- Job: stands on the drive end of a linear stage and holds both the screw's fixed bearings and a servo motor, which a belt joins.
- Datum: base's end face, centreline, underside; x to the motor, z up.
- Base: 127 wide, 12 thick, so its side is at x 63.5. M5 threads at x ±28 and 4 mm dowels, 5 proud, at x ±18; all at z 5.8.
- Screw at z 24. A bearing housing's spigot, 25.97 across and 7.2 long, enters from the base side, with M4 threads at ±18. The bearings' outer rings, 22 across, need a shoulder 7.5 in. In front of them turns a 17 mm lock nut.
- Motor, on the base side: 62 square, centre at x 99.4, z 34.9 with the belt tight. Pilot 60 x 2.5, four M5 screws on a 75 circle, shaft 23 long. It must slide to tension the belt.
- The belt's middle runs 23.8 in front of the datum; the shaft must reach past it.
- Loads: 670 N along the screw, 160 N belt pull.
- 100 a year.

With its flange on the plate's back, the motor's 23 mm shaft would stop short of the belt's middle at 23.8 mm. So the flange is sunk 5 mm and the shaft reaches 28 mm. A second step, 7.8 mm deep and 60.1 mm wide, guides the pilot as the motor slides.

The slots allow 16 mm of movement, from x 93 to 109, but the motor can't use all of it. The base's side stops it at x 94.5. A flange with sharp corners stops sooner, at x 97.3 and 104.7, where it meets the 8.5 mm corner radii of the 5 mm step. From the tight belt's 99.4 that leaves 2.1 mm to slacken and 5.3 mm to tighten. Recesses 8.2 mm wide in the front hold M5 nuts by their flats, so the motor's screws are turned from behind. Where these recesses overlap the pilot step, 2.4 mm of plate is left.

The spigot's bore is 26 mm wide and 7.5 mm deep. Its floor carries the outer rings, and a 19.5 mm hole through it lets the lock nut turn.

I mill it from 12.7 mm 6061-T6 and anodise it. All that locates is cut from the back in one set-up, so bearing, dowels and motor agree. Screw and motor share one plate, which closes the belt's pull within it. The top edge falls at 24° toward the screw's side.

The model, in CadQuery:

```python
"""Motor plate. z = 0 is its back, which meets the base; the motor's flange lies 5 deep in it.

x is the brief's x, y is the brief's z (up from the base's underside), and z points away from the base.
"""

import math
import cadquery as cq

CLEARANCE = {2.5: 2.7, 4: 4.5, 5: 5.5, 6: 6.6}
COUNTERBORE = {4: (8, 4.4), 5: (9.5, 5.2), 6: (11, 6.3)}  # diameter, depth
DOWEL_SLIP = 4.05
LEAD_IN = 0.5
END_M, END_X, END_Z = 5, 28, 5.8  # screws into the base's end face
DOWEL_X = 18
AXIS_Z = 24
LOCK_NUT_ROOM = 19.5
HOUSING_M = 4
HOUSING_X = 18
SPIGOT_D = 26
SPIGOT_SEAT_DEPTH = 7.5
END_BLOCK_W = 69.85
PLATE_T, PLATE_H, PLATE_RIGHT, PLATE_CORNER = 12.7, 69.85, 145, 3.2
PLATE_KNEE_X, PLATE_SLOPE = 56.5, 24  # where the top edge starts to fall, and its angle
PLATE_LEFT_H, PLATE_SHOULDER_X = 21, -25
MOTOR_X = 101
MOTOR_CIRCLE = 75
ADJUST = 16
SLOT_W, SLOT_RECESS_W, SLOT_RECESS_DEPTH = 5.5, 8.2, 2.5  # the recesses hold M5 nuts (ISO 4032) by their flats, so the motor's screws are turned from behind
BED_DEPTH, PILOT_DEPTH = 5, 7.8  # the two steps in its back
BED_W, BED_R, PILOT_D, SHAFT_WINDOW = 63.5, 8.5, 60.1, 26
MOTOR_Z = PLATE_H / 2


def grid(width, length, x=0, y=0):
    """The four corners of a rectangle about x, y."""
    return [(x + i * width / 2, y + j * length / 2) for j, i in ((-1, -1), (-1, 1), (1, 1), (1, -1))]


SIDES = (-1, 1)
END_SCREWS = [(side * END_X, END_Z) for side in SIDES]
END_DOWELS = [(side * DOWEL_X, END_Z) for side in SIDES]
HOUSING_SCREWS = [(side * HOUSING_X, 0) for side in SIDES]
MOTOR_SLOTS = grid(MOTOR_CIRCLE / math.sqrt(2), MOTOR_CIRCLE / math.sqrt(2), MOTOR_X, MOTOR_Z)

PLATE_OUTLINE = [
    (-END_BLOCK_W / 2, 0),
    (PLATE_RIGHT - PLATE_CORNER, 0),
    (PLATE_RIGHT, PLATE_CORNER),
    (PLATE_RIGHT, PLATE_H - PLATE_CORNER),
    (PLATE_RIGHT - PLATE_CORNER, PLATE_H),
    (PLATE_KNEE_X, PLATE_H),
    (PLATE_SHOULDER_X, PLATE_H - (PLATE_KNEE_X - PLATE_SHOULDER_X) * math.tan(math.radians(PLATE_SLOPE))),
    (-END_BLOCK_W / 2, PLATE_LEFT_H),
]

# the motor's flange is sunk, so that its shaft reaches 28 from the plate's back, past the belt's middle
bed = (
    cq.Workplane("XY")
    .center(MOTOR_X, MOTOR_Z)
    .rect(BED_W + ADJUST, BED_W)
    .extrude(BED_DEPTH)
    .edges("|Z")
    .fillet(BED_R)
)

plate = (
    cq.Workplane("XY")
    .polyline(PLATE_OUTLINE)
    .close()
    .extrude(PLATE_T)
    .cut(bed)
    # the motor's pilot slides in this recess
    .pushPoints([(MOTOR_X, MOTOR_Z)])
    .slot2D(ADJUST + PILOT_D, PILOT_D)
    .cutBlind(PILOT_DEPTH)
    .pushPoints([(MOTOR_X, MOTOR_Z)])
    .slot2D(ADJUST + SHAFT_WINDOW, SHAFT_WINDOW)
    .cutBlind(PLATE_T)
    .pushPoints(MOTOR_SLOTS)
    .slot2D(ADJUST + SLOT_W, SLOT_W)
    .cutBlind(PLATE_T)
)

plate = (
    plate.faces(">Z")
    .workplane(origin=(0, 0, 0))
    .pushPoints(MOTOR_SLOTS)
    .slot2D(ADJUST + SLOT_RECESS_W, SLOT_RECESS_W)
    .cutBlind(-SLOT_RECESS_DEPTH)
    .pushPoints(END_SCREWS)
    .cboreHole(CLEARANCE[END_M], *COUNTERBORE[END_M])
    .pushPoints(END_DOWELS)
    .hole(DOWEL_SLIP)
    .center(0, AXIS_Z)
    .hole(LOCK_NUT_ROOM)
    .pushPoints(HOUSING_SCREWS)
    .cboreHole(CLEARANCE[HOUSING_M], *COUNTERBORE[HOUSING_M])
)

# the housing's spigot sits in the back, in a bore with a lead-in
plate = (
    plate.faces("<Z")
    .workplane(origin=(0, AXIS_Z, 0))
    .cskHole(SPIGOT_D, SPIGOT_D + 2 * LEAD_IN, 90, SPIGOT_SEAT_DEPTH)
)

# the dowel holes are the smallest in the back
plate = (
    plate.faces("<Z")
    .edges("%CIRCLE")
    .edges(cq.selectors.RadiusNthSelector(0))
    .chamfer(LEAD_IN)
)

result = plate
```
